- Carries a rover's wheel and takes its torque from a strain wave gear. Eight a year.
- Datum: the drive's mounting face, outward, mm.
- Gear cup: ends at 3.5, with a friction shim of 0.15 between it and its seat at 3.65; bore 11, six M3 screws on a 17 circle.
- Bearings 30 x 42 x 7 at 9 to 16 and 21 to 28; a shim ring 30 x 36 x 0.5 at 8.5 to 9, between the inner bearing and a circlip 1.5 thick.
- Lip seal for 35 diameter at 28.5 to 32.5, where the fixed housing ends.
- Rubber coupling: 8 thick, core 34, five lobes of 16 on a 46 circle; it must be held all round, its outer face at 44.
- Wheel hub: turns slightly in a plastic bush 24 x 20, from 16 to 36, and is kept in by a ring with five M2.5 screws on a 69 circle.
- A 2 mm encoder rod is bonded in the gear end.
- 7.8 N m, peaks of 28; 50 rpm. Sand outside.

I make shaft and coupling drum in one piece, so no joint has to carry 28 N m between them. The journals are turned in one chucking and run true to each other.

The hub's bush sits inside the bearing journal, which keeps the wheel close to the drive. That leaves a wall of 3 mm between 24 and 30 mm, and at 28 N m it sees only 9 MPa in shear. 7075-T6 is chosen for the M3 threads at the cup and for a hard surface; steel would weigh nearly three times as much.

The seal's lip would wear plain aluminium in sand, so the shaft is hard anodised, the lip's track included. A circlip groove behind the inner bearing holds the shaft in.

The drum is 74 mm across, for the ring's screws. The mill cuts the lobed pocket 8 mm deep, down to a floor of 2.5 mm, and takes out weight between the lobes.

The model, in build123d:

```python
"""Output shaft."""

import math
from build123d import *

PITCH = {2.5: 0.45, 3: 0.5, 4: 0.7, 5: 0.8, 6: 1, 8: 1.25}
EDGE = 0.3  # lead-in on turned corners
LIGHT = 0.01
LEGS = 5
SPLINE_Z = -15
CUP_L = 18.5
CUP_BOSS = 23
CUP_PCD = 17
CUP_Z = SPLINE_Z + CUP_L
CUP_SHIM = 0.15  # friction shim: on bare faces the cup's six M3 would slip at 21 N m
BIG_BEARING = (30, 42, 7)
SEAL = (35, 42, 4)
DRUM_D, DRUM_FLOOR, DRUM_FACE, DRUM_PCD = 74, 36, 44, 69
DRUM_POCKET_D, DRUM_POCKET_PCD = 11, 52  # lightening
LOBE_PCD = 46
COUPLING_LOBE_D = 16
COUPLING_CORE_D = 34
HUB_BUSH_D = 24
HUB_BUSH_L = 20
HUB_BUSH_Z = DRUM_FLOOR - HUB_BUSH_L
ROD_D = 2
ROD_END = 10.5
BIG_JOURNAL = BIG_BEARING[0] + LIGHT
OUTPUT_SHAFT = [(0, 1), (10.98, 1), (10.98, CUP_Z + CUP_SHIM), (CUP_BOSS, CUP_Z + CUP_SHIM), (CUP_BOSS, 4.7), (BIG_JOURNAL, 4.7, 0.5), (BIG_JOURNAL, 6.9, 0), (28.6, 6.9), (28.6, 8.5), (BIG_JOURNAL, 8.5, 0),
                (BIG_JOURNAL, 28), (SEAL[0], 28, 0.8), (SEAL[0], 33.5), (66, 33.5), (66, 39), (DRUM_D, 39), (DRUM_D, DRUM_FACE), (HUB_BUSH_D, DRUM_FACE), (HUB_BUSH_D, HUB_BUSH_Z), (0, HUB_BUSH_Z)]
DOWN = (Align.CENTER, Align.CENTER, Align.MAX)
Z = Vector(0, 0, 1)


def at(point, out, across=None):
    """A place whose z points out of the face that a hole or screw enters."""
    return Plane(point, x_dir=across, z_dir=out).location


def ring_of(pcd, count, z, start=0, out=1):
    return [Rot(0, 0, start + k * 360 / count) * Pos(pcd / 2, 0, z) * Rot(0 if out > 0 else 180, 0, 0) for k in range(count)]


def bore(places, d, depth):
    with Locations(*places):
        Cylinder(d / 2, depth, align=DOWN, mode=Mode.SUBTRACT)


def tapped(places, d, depth, blind=True):
    bore(places, d, depth)
    if blind:
        bore(places, round(d - PITCH[d], 2), depth + 3 * PITCH[d])


def broken(profile):
    """The half section as (radius, z), its square outside corners chamfered."""
    points, out = [Vector(p[0] / 2, p[1]) for p in profile], []
    for k, p in enumerate(points):
        back, on = (points[k - 1] - p).normalized(), (points[(k + 1) % len(points)] - p).normalized()
        size = profile[k][2] if len(profile[k]) > 2 else EDGE
        square = p.X > 0 and abs(back.dot(on)) < 1e-6 and on.cross(back).Z > 0
        out += [p + back * size, p + on * size] if square and size else [p]
    return [(p.X, p.Y) for p in out]


def half_section(profile):
    with BuildSketch(Plane.XZ) as section:
        Polygon(*broken(profile), align=None)
        for d, z, _, radius in (corner for corner in profile if len(corner) == 4):
            fillet(section.vertices().sort_by_distance((d / 2, z, 0))[0], radius)
    return section.sketch


def coupling_outline():
    with BuildSketch() as lobes:
        Circle(COUPLING_CORE_D / 2)
        with PolarLocations(LOBE_PCD / 2, LEGS):
            Circle(COUPLING_LOBE_D / 2)
        fillet([v for v in lobes.vertices() if abs(math.hypot(v.X, v.Y) - COUPLING_CORE_D / 2) < 0.01], 2)
    return lobes.sketch


with BuildPart() as shaft:
    revolve(half_section(OUTPUT_SHAFT), Axis.Z)
    extrude(Plane.XY.offset(DRUM_FLOOR) * coupling_outline(), DRUM_FACE - DRUM_FLOOR, mode=Mode.SUBTRACT)
    tapped(ring_of(DRUM_PCD, LEGS, DRUM_FACE, 180 / LEGS), 2.5, 5, blind=False)
    bore(ring_of(DRUM_POCKET_PCD, LEGS, DRUM_FACE, 180 / LEGS), DRUM_POCKET_D, DRUM_FACE - DRUM_FLOOR)
    tapped(ring_of(CUP_PCD, 6, CUP_Z + CUP_SHIM, out=-1), 3, 8.5)
    bore([at((0, 0, OUTPUT_SHAFT[0][1]), -Z)], ROD_D + 0.05, ROD_END - OUTPUT_SHAFT[0][1] + 0.5)

result = shaft.part
```
